Needed: the strip of tank wall between a transformer's thin corrugated side and the bolted rim above it.

- Datums: tank centreline; heights from the plinth.
- Corrugated side: 1.2 mm sheet, 1,046 long, inner face 208 from the centreline, top edge at 987. Its fins reach 200 outward.
- Rim: flat bar with its underside at 1,032, reaching inward to 202 from the centreline.
- Rim bolts stand 225 from the centreline, with nuts underneath that need a spanner.
- At both ends it meets the collars of the short sides; the tank is 416 wide.
- Load, through the bolts: 5.7 kN of oil pressure under the cover, and 5.5 kN of tank and oil when the unit is lifted by its cover. The rim's whole run of 2.9 m shares both.
- Oil-tight, outdoors. 800 a year.

The bolts pull 19 mm outside the collar's middle, so this strip is bent as well as stretched, and that decides its thickness.

- **4 mm plate:** (5,700 + 5,500) / 2,924 = 3.8 N for each millimetre of rim. At a lever of 19 this bends the plate to 3.8 x 19 x 6 / 4² = 27 MPa. The corrugated sheet's 1.2 mm, carried up to the rim, would have a lever of 225 - 208.6 = 16.4 and reach 3.8 x 16.4 x 6 / 1.2² = 260 MPa, past S235's yield of 235.
- **Height 55:** 45 from the top of the corrugated sheet to the rim, plus 10 of lap behind the sheet for the weld. The 45 keeps the fins below the nuts and lets a spanner in.
- **Length 1,046:** it runs the tank's full length, and the short sides' collars fit between the two long ones.
- **Process:** a plain rectangle, laser-cut from S235, which welds to both neighbours.

CAD program (CadQuery, mm):

```python
"""Side collar, lying flat about its own middle: Y is up in the tank, and Z = 0 is the outer face, 208 from the tank's centreline."""

import cadquery as cq

TANK_L = 1046
TANK_T = 4
WALL_Z = 252
WALL_H = 735
WALL_LAP = 10
RIM_Z = 1032
COLLAR_Z = WALL_Z + WALL_H - WALL_LAP
length = TANK_L
width = RIM_Z - COLLAR_Z
thickness = TANK_T

result = cq.Workplane("XY").rect(length, width).extrude(thickness)
```
